Springs in a robot's balancer push on a piston, and this rod carries their force, up to 23 kN, to an eye on the arm. The piston's boss and the eye's neck bear on the rod 465 mm apart, and both have M24 threads in which 33 mm of rod can go. Counted from the piston's end, two bronze bushes of 40 mm bore and a wiper pass over the stretch from 141 to 461 mm, millions of times, in coolant mist. Piston and eye are each tightened to 300 N m, so the rod must be held meanwhile. 3,000 a year.

Tightening loads the rod more than the springs do. In an M24 thread 300 N m gives about 300 / (0.2 · 0.024) = 62 kN. The weakest place is the relief behind each thread, 20 mm across: 62,000 / 314 = 200 MPa. That suits 42CrMo4 bright bar, turned and threaded at both ends.

The body is ground to 39.91 mm and hard chromed by 0.015 mm on the radius. It ends at 39.94 mm, with a skin that resists chips and rust under the wiper.

Two flats, 32 mm apart, take a spanner. They lie 6 to 30 mm from the piston's end, 111 mm short of the nearest place a bush reaches. The reliefs, 6 mm wide, let piston and eye seat squarely on the shoulders.

CAD program (FreeCAD, mm):

```python
"""Balancer rod."""

import FreeCAD as App
import Part
from FreeCAD import Vector

PLAY = 0.06
BUSH = (40, 50, 40)
PIN_R = (BUSH[0] - PLAY) / 2
ROD_THREAD = 24
ROD_LONG = 465
ROD_END = 33
ROD_CHROME = 0.015  # the rod is drawn as ground, before its chrome
ROD_R = PIN_R - ROD_CHROME
ROD = [(0, -ROD_END), (12, -ROD_END), (12, 0), (ROD_R, 0), (ROD_R, ROD_LONG), (12, ROD_LONG), (12, ROD_LONG + ROD_END), (0, ROD_LONG + ROD_END)]
ROD_CHAMFER, ROD_RELIEF = 1.5, (10, 6)  # the relief's radius and width
FLAT_X, FLAT_Z = 16, 18  # each flat's distance from the axis and its middle
FLAT_LONG, FLAT_WIDE, FLAT_HIGH = 24, 56, 5


def turn(profile):
    """The solid of an (r, z) profile about the z axis."""
    points = [Vector(r, 0, z) for r, z in profile]
    face = Part.Face(Part.makePolygon(points + points[:1]))
    return face.revolve(Vector(0, 0, 0), Vector(0, 0, 1), 360)


def is_at(edge, corner):
    """Whether an edge is the circle turned by an (r, z) corner."""
    return (
        isinstance(edge.Curve, Part.Circle)
        and abs(edge.Curve.Radius - corner[0]) < 1e-4
        and abs(edge.Curve.Center.z - corner[1]) < 1e-4
    )


rod = turn(ROD)

# square outer edges
outer = [ROD[1], ROD[3], ROD[4], ROD[6]]
rod = rod.makeChamfer(ROD_CHAMFER, [e for e in rod.Edges if any(is_at(e, c) for c in outer)])

# thread reliefs
relief_r, relief_wide = ROD_RELIEF
tools = []
for z in (-relief_wide, ROD_LONG):
    ring = Part.makeCylinder(ROD_THREAD / 2 + 1, relief_wide, Vector(0, 0, z))
    tools.append(ring.cut(Part.makeCylinder(relief_r, relief_wide, Vector(0, 0, z))))

# spanner flats
for x in (FLAT_X, -FLAT_X - FLAT_HIGH):
    tools.append(Part.makeBox(FLAT_HIGH, FLAT_WIDE, FLAT_LONG, Vector(x, -FLAT_WIDE / 2, FLAT_Z - FLAT_LONG / 2)))

for tool in tools:
    rod = rod.cut(tool)

result = rod.removeSplitter()
Part.show(result)
```
